A small three-phase generator on a servo motor's tail gives the drive its speed voltage. Design the sheet for its stator core.

All sizes are on the shaft axis. The rotor is a six-pole magnet, 43 mm across in its sleeve, turning at up to 3,000 rpm. The core is glued into a carrier bored to 66.12 mm and rests on a ledge whose inner edge is 63 mm across. A 3 mm pin stands 1 mm into that bore and must fix the core's angle to one phase's middle.

Each of the three phases needs 132 turns of 0.4 mm enamelled wire, and their voltages must be a third of an electrical turn apart. There is no load beyond magnetic pull. Yearly need: 40,000.

Six poles make three electrical turns per revolution. Nine teeth stand 40° apart, which is 120 electrical degrees, so each tooth belongs to the next phase. Every phase gets three teeth with a plain coil of 44 turns on each.

The sheet is 0.5 mm M400-50A from a progressive die, thin enough for the 150 Hz at full speed.

The outside is 66 mm, leaving 0.12 mm for glue. The 44 mm bore runs 0.5 mm clear of the rotor. Teeth are 6 mm wide. They end in shoes 1.5 mm deep with 2 mm mouths between them, so the magnet sees a nearly closed ring. From shoe to yoke there is 6.5 mm of depth for the coils.

The yoke is 3 mm wide. A notch 3.1 wide and 1.2 deep takes the pin with a little play. It is cut behind a tooth, where the tooth's root backs up the thinned yoke.

CAD program (FreeCAD, mm):

```python
"""Tacho lamination."""

import FreeCAD as App
import Part
from FreeCAD import Vector

PIN_NOTCH = 3.1
SHEET = 0.5
TACHO_D = 66
TACHO_BORE = 44
TACHO_TEETH = 9
TACHO_TOOTH = 6
TACHO_SHOE_R = 23.5
TACHO_YOKE_R = 30
TACHO_MOUTH = 2
STACK_PIN_IN = 1  # the carrier's pin stands in a notch behind the first tooth

ORIGIN = Vector(0, 0, 0)
Z = Vector(0, 0, 1)
PITCH = 360 / TACHO_TEETH

yoke = Part.makeCylinder(TACHO_D / 2, SHEET).cut(Part.makeCylinder(TACHO_YOKE_R, SHEET))
shoes = Part.makeCylinder(TACHO_SHOE_R, SHEET)

# each tooth runs from inside the bore to 1 mm into the yoke
tooth_start = TACHO_BORE / 2 - 1
tooth = Part.makeBox(
    TACHO_YOKE_R + 1 - tooth_start, TACHO_TOOTH, SHEET,
    Vector(tooth_start, -TACHO_TOOTH / 2, 0),
)
teeth = [tooth.rotated(ORIGIN, Z, i * PITCH) for i in range(TACHO_TEETH)]
lamination = yoke.multiFuse([shoes] + teeth).removeSplitter()

# the bore's seam lies in a mouth, so that every shoe keeps one whole face
bore = Part.makeCylinder(TACHO_BORE / 2, SHEET).rotated(ORIGIN, Z, PITCH / 2)
lamination = lamination.cut(bore)

mouth = Part.makeBox(
    4, TACHO_MOUTH, SHEET, Vector(TACHO_SHOE_R - 2, -TACHO_MOUTH / 2, 0)
)
for i in range(TACHO_TEETH):
    lamination = lamination.cut(mouth.rotated(ORIGIN, Z, (i + 0.5) * PITCH))

notch_depth = STACK_PIN_IN + 0.2
notch = Part.makeBox(
    2 * notch_depth, PIN_NOTCH, SHEET,
    Vector(TACHO_D / 2 - notch_depth, -PIN_NOTCH / 2, 0),
)
lamination = lamination.cut(notch)

result = lamination.removeSplitter()
Part.show(result)
```
